When a robot's swivel overruns its end, a block under the turret hits a steel lever on the base. Design that block; one per robot, 200 a year.

- It sits in a slot in the iron turret, open downward: 64 wide, 40 deep, and running outward from radius 244 for 76 mm, through the iron's edge at radius 295. The iron over the slot's floor is 34 thick.
- The lever, 34 thick, lies 42 to 76 mm below that floor. It pivots at radius 438 and points inward to radius 221.
- The blow reaches 395 kN: 310 along the slot's width and 245 toward the swivel axis. The block must survive it.
- In normal running it must push the lever over gently from either side.
- A proximity switch looks up at the block from 71.5 mm below the slot's floor, at radius 268, and wants a gap of 1 to 2 mm.

This is a solid block of C45, milled all round: 56 × 63.9 × 70. The height leaves 1.5 mm to the switch and covers 28 mm of the lever's thickness.

The slot takes the blow's thrust, not the screws. The block is pushed home against the slot's inner end and has 0.1 of play across. Between its rounded corners a side bears on 32 × 40 mm, so 310 kN gives 242 MPa on average. The inner end bears on 40 × 40, at 153 MPa on average. At the slot's mouth the section left round the holes is about 2,970 mm², and 395 kN shears it at 133 MPa. Inside the slot the blow also bends the block, by 310 × 24 = 7.5 kN m across and 245 × 21 = 5.1 kN m inward. C45 that yields at 305 MPa gives way right through only at about 14 kN m either way, so the block may take a slight set, but it holds.

The blow lands below the slot and tries to tip the block out. Its middle is 56 mm under the slot's floor, so the pressure crowds toward the slot's mouth, up to the 600 MPa or so that ductile iron bears. Across, one wall then bears on 28 mm at the mouth and the other on 12 mm at the floor, which leaves 310 × 56 − 539 × 26 + 229 × 6 = 4.7 kN m. Inward, the end bears on 10 mm at the mouth, which leaves 245 × 21 = 5.1 kN m.

Two M16 screws, 30 apart, take the rest by holding the block against the floor. They must be of class 12.9: at yield they pull 340 kN, and the floor has to push back 14 mm aside and 15 mm inward of the block's middle, where about 800 mm² bear it at 420 MPa. Class 8.8, with 200 kN, would not hold the block without friction. The heads are sunk 17 so that the switch sees a face without projections. The vertical corners are rounded to 12, which lets the lever slide round and flip.

CAD program (build123d, mm):

```python
"""Stop dog. z = 0 lies on the slot's floor and Z points down; X points outward, and the origin is at radius 272."""

import math
from typing import NamedTuple
from build123d import *

LEAD_IN = 1
SEAL_LEAD = (2, 30)              # depth and angle of the lead-in that a seal enters its bore by
HEADROOM = 12                    # a milled face is cleared so far above itself
PITCH = {3: 0.5, 4: 0.7, 5: 0.8, 6: 1, 8: 1.25, 10: 1.5, 12: 1.75, 16: 2, 20: 2.5, 24: 3}
TAP_DRILL = {3: 2.5, 4: 3.3, 5: 4.2, 6: 5, 8: 6.8, 10: 8.5, 12: 10.2, 16: 14, 20: 17.5, 24: 21}
CLEARANCE = {3: 3.4, 4: 4.5, 5: 5.5, 6: 6.6, 8: 9, 10: 11, 12: 13.5, 16: 17.5, 20: 23}
COUNTERBORE = {5: 10, 6: 11, 8: 15, 10: 18, 12: 20, 16: 26, 20: 33}
WAYS = {"+X": (1, 0, 0), "-X": (-1, 0, 0), "+Y": (0, 1, 0), "-Y": (0, -1, 0), "+Z": (0, 0, 1), "-Z": (0, 0, -1)}


def facing(way, x=0, y=0, z=0):
    """The plane through a point that looks that way."""
    return Plane((x, y, z), x_dir=(0, WAYS[way][0], 0) if "X" in way else (1, 0, 0), z_dir=WAYS[way])


def polar(radius, angle):
    return (radius * math.cos(math.radians(angle)), radius * math.sin(math.radians(angle)))


def corners(*points):
    """The circles that round a polygon's corners (x, y, radius), taken anticlockwise."""
    circles = []
    for before, (x, y, r), after in zip(points[-1:] + points[:-1], points, points[1:] + points[:1]):
        a, b = (Vector(p[0] - x, p[1] - y).normalized() for p in (before, after))
        centre = Vector(x, y) + (a + b).normalized() * (r / math.sin(math.radians(a.get_angle(b)) / 2))
        circles.append((centre.X, centre.Y, math.copysign(r, b.cross(a).Z)))
    return circles


def oblong(x0, y0, x1, y1, r):
    return corners((x0, y0, r), (x1, y0, r), (x1, y1, r), (x0, y1, r))


def centred(size, r):
    return oblong(-size[0] / 2, -size[1] / 2, size[0] / 2, size[1] / 2, r)


def tangent(a, b):
    """The angle of the outward normal where a belt runs from circle a to circle b."""
    dx, dy = b[0] - a[0], b[1] - a[1]
    return math.degrees(math.atan2(dy, dx) - math.acos((a[2] - b[2]) / math.hypot(dx, dy)))


def belt(circles, inset=0):
    """The face inside a belt that runs anticlockwise round circles (x, y, r); it runs against those whose r is negative."""
    if len(circles) == 1:
        return Face(Wire.make_circle(circles[0][2] - inset, Plane(Vector(circles[0][:2]))))
    normals = [tangent(a, b) for a, b in zip(circles, circles[1:] + circles[:1])]
    circles, edges = [(Vector(x, y), r - inset) for x, y, r in circles], []
    for k, (centre, r) in enumerate(circles):
        sweep = (normals[k] - normals[k - 1]) % 360 - (360 if r < 0 else 0)
        arc = [centre + Vector(polar(r, normals[k - 1] + sweep * f)) for f in (0, 0.5, 1)]
        following, radius = circles[(k + 1) % len(circles)]
        edges += [Edge.make_three_point_arc(*arc), Edge.make_line(arc[2], following + Vector(polar(radius, normals[k])))]
    return Face(Wire(edges))


def prism(circles, on, length, inset=0):
    """An outline on a plane, drawn straight through that length."""
    return Solid.extrude(on * belt(circles, inset), on.z_dir * length)


class Seat(NamedTuple):
    """A milled face of diameter pad on a plane, and the bores (diameter, depth) under it. leads: the inner bores that have a lead-in of their own."""
    name: str
    plane: Plane
    pad: float
    bores: tuple = ()
    leads: tuple = ()


class Flat(NamedTuple):
    """A milled rectangular face; sunk: it is the floor of a slot so deep."""
    name: str
    plane: Plane
    length: float
    width: float
    sunk: float = 0


class Groove(NamedTuple):
    """A ring groove in a milled face."""
    name: str
    plane: Plane
    inside: float
    width: float
    depth: float


class Slot(NamedTuple):
    """A milled slot under a plane, round the circles at its two ends."""
    name: str
    plane: Plane
    ends: list
    depth: float


class Holes(NamedTuple):
    """Holes under a plane. kind: drill, ream, tap (blind) or tap through; head: a counterbore's diameter and depth."""
    name: str
    plane: Plane
    spots: list
    d: float
    depth: float
    kind: str = "drill"
    head: tuple = ()
    pitch: float = 0             # of a fine thread
    drilled: float = 0           # under a blind thread, if deeper than usual

    def places(self, rise=0):
        return [self.plane.location * Pos(x, y, rise) for x, y in self.spots]


def cleared(name, plane, spots, size, depth, sunk=0):
    return Holes(name, plane, spots, CLEARANCE[size], depth, head=(COUNTERBORE[size], sunk) if sunk else ())


def tap_drill(holes):
    return holes.d - holes.pitch if holes.pitch else TAP_DRILL[holes.d]


def drilled_depth(holes):
    return holes.drilled or holes.depth + (math.ceil(2 * PITCH[holes.d]) if holes.kind == "tap" else 0)


def revolved(points):
    """A solid of revolution about Z from (radius, z) points."""
    points = [p for p, q in zip(points, points[1:] + points[:1]) if p != q]
    return Solid.revolve(Face(Wire.make_polygon([(r, 0, z) for r, z in points])), 360, Axis.Z)


def machine(*features):
    """Cuts seats, flats, grooves, slots and holes from the part being built, in the order given."""
    for feature in features:
        if isinstance(feature, Flat):
            cutters = [prism(oblong(-feature.length / 2, -feature.width / 2, feature.length / 2, feature.width / 2, 10), feature.plane, HEADROOM + feature.sunk)]
        elif isinstance(feature, Groove):
            r, outer = feature.inside / 2, feature.inside / 2 + feature.width
            cutters = [feature.plane * revolved([(r, 1), (r, -feature.depth), (outer, -feature.depth), (outer, 1)])]
        elif isinstance(feature, Slot):
            cutters = [prism(feature.ends, feature.plane.offset(-feature.depth), feature.depth + 1)]
        elif isinstance(feature, Seat):
            points, z = [(0, HEADROOM), (feature.pad / 2, HEADROOM), (feature.pad / 2, 0)], 0
            for d, depth in feature.bores:
                lead, angle = (LEAD_IN, 45) if z == 0 else SEAL_LEAD if d in feature.leads else (0, 0)
                points += [(d / 2 + lead * math.tan(math.radians(angle)), -z), (d / 2, -z - lead), (d / 2, -depth)]
                z = depth
            cutters = [feature.plane * revolved(points + [(0, -z)])]
        else:
            r, depth = feature.d / 2, feature.depth
            head, sunk = (feature.head[0] / 2, feature.head[1]) if feature.head else (r, 0)
            points = [(0, HEADROOM), (head, HEADROOM), (head, -sunk), (r, -sunk), (r, -depth)] if feature.head else [(0, HEADROOM), (r, HEADROOM), (r, -depth)]
            if feature.kind == "tap":
                points += [(tap_drill(feature) / 2, -depth), (tap_drill(feature) / 2, -drilled_depth(feature))]
            hole = revolved(points + [(0, points[-1][1] - (feature.kind == "ream") * r / math.tan(math.radians(59)))])
            cutters = [at * hole for at in feature.places()]
        add(cutters, mode=Mode.SUBTRACT, clean=False)


DOG_X, DOG_BOLTS = 272, [(0, -15), (0, 15)]
DOG_HEEL, DOG_SLOT = 244, (76, 64, 40)      # the slot's inner end, which the dog bears on; the slot along the radius, across, deep
DOG_SIZE = (2 * (DOG_X - DOG_HEEL), DOG_SLOT[1] - 0.1, DOG_SLOT[2] + 30)
DOG = centred(DOG_SIZE, 12)      # its round corners flip the lever over from either side
DOG_HOLES = [cleared("bolt holes", facing("+Z", z=DOG_SIZE[2]), DOG_BOLTS, 16, DOG_SIZE[2] + 1, sunk=17)]


def block_piece(outline, thickness, *holes):
    with BuildPart() as block:
        with BuildSketch():
            add(belt(outline))
        extrude(amount=thickness)
        machine(*holes)
    return block.part


result = block_piece(DOG, DOG_SIZE[2], *DOG_HOLES)
```
